Each arm of a toy quadcopter shows a light on its underside, through a window that this piece fills. The window is a slot with round ends, 13 x 5 mm, and its inner rim is the datum; the arm's outer surface slopes, and lies 1.8 mm below at the window's middle, about 2.4 mm at the end toward the craft's middle and 1.5 mm at the other. The piece goes in from inside the arm and must not fall through.

It also holds the lamp, a 3 mm LED that points down. The LED is 5.2 mm long with its flange, which is 3.8 mm across and 1 mm thick, and the flange's upper face must lie 4.4 mm above the rim. When the arm is closed, a rib from above ends 0.2 mm over that face, between the LED's legs. There is no room for screws. The yearly number is 400,000.

The piece has to be clear and cheap, and it carries almost no load, so I mould it in PS. Its body is 0.05 mm larger than the slot and presses in. A 0.8 mm flange, 14.6 x 6.6 mm, stops it on the inner rim. The body is 2.6 mm deep, so it stands 0.8 mm out of the arm at its middle, and about 0.2 and 1.1 mm at its ends, where its edge is rounded to 0.8 mm and spreads some light sideways.

A round socket rises 3.4 mm above the rim and carries the LED's flange at the required height. Its 3.2 mm hole goes 0.4 mm deeper than the LED's tip, so the flange seats first, and 1.4 mm of clear plastic remains below. The LED is 0.2 mm loose in the hole, so a drop of glue holds it, and the rib above keeps lamp and lens in the arm. Two pockets beside the socket core out the thick ends of the body, which would otherwise sink and cloud as they cool.

The part in FreeCAD (millimetres):

```python
"""Lens."""

import math
import FreeCAD as App
import Part
from FreeCAD import Vector

WALL = 0.8
DRAFT = 1.0
PRESS = 0.05
LED_FLANGE_T = 1
LED_L = 5.2
LAMP_HOLE_D = 3.2
LENS_L = 13
LENS_W = 5
LENS_DEPTH = 2.6
LENS_SOCKET_H = 3.4
SLOPE = math.tan(math.radians(DRAFT))


def slot(length, width, z, height):
    """A slot-shaped block along X, standing on z."""
    r = width / 2
    x = length / 2 - r
    wire = Part.Wire([
        Part.LineSegment(Vector(-x, -r, z), Vector(x, -r, z)).toShape(),
        Part.Arc(Vector(x, -r, z), Vector(x + r, 0, z), Vector(x, r, z)).toShape(),
        Part.LineSegment(Vector(x, r, z), Vector(-x, r, z)).toShape(),
        Part.Arc(Vector(-x, r, z), Vector(-x - r, 0, z), Vector(-x, -r, z)).toShape(),
    ])
    return Part.Face(wire).extrude(Vector(0, 0, height))


def post(d, root, tip):
    """A drafted round post, d across at its tip."""
    return Part.makeCone(d / 2 + (tip - root) * SLOPE, d / 2, tip - root, Vector(0, 0, root))


def bore(d, mouth, end, lead=0.3):
    """A straight hole with a lead-in at its mouth."""
    hole = Part.makeCylinder(d / 2, mouth - lead - end, Vector(0, 0, end))
    return hole.fuse(Part.makeCone(d / 2, d / 2 + lead, lead, Vector(0, 0, mouth - lead)))


lens = slot(LENS_L + PRESS, LENS_W + PRESS, -LENS_DEPTH, LENS_DEPTH)
bottom_edges = [e for e in lens.Edges if abs(e.CenterOfMass.z + LENS_DEPTH) < 1e-4]
lens = lens.makeFillet(0.8, bottom_edges)
lens = lens.multiFuse([
    slot(LENS_L + 2 * WALL, LENS_W + 2 * WALL, 0, WALL),
    post(LAMP_HOLE_D + 2 * WALL, 0, LENS_SOCKET_H),
]).removeSplitter()
lens = lens.cut(bore(LAMP_HOLE_D, LENS_SOCKET_H, LENS_SOCKET_H - LED_L + LED_FLANGE_T - 0.4, 0.2))
for x in (-LENS_L / 2 + 2.4, LENS_L / 2 - 2.4):
    lens = lens.cut(Part.makeCone(1.3 - LENS_DEPTH * SLOPE, 1.3, LENS_DEPTH, Vector(x, 0, WALL - LENS_DEPTH)))

result = lens.removeSplitter()
Part.show(result)
```
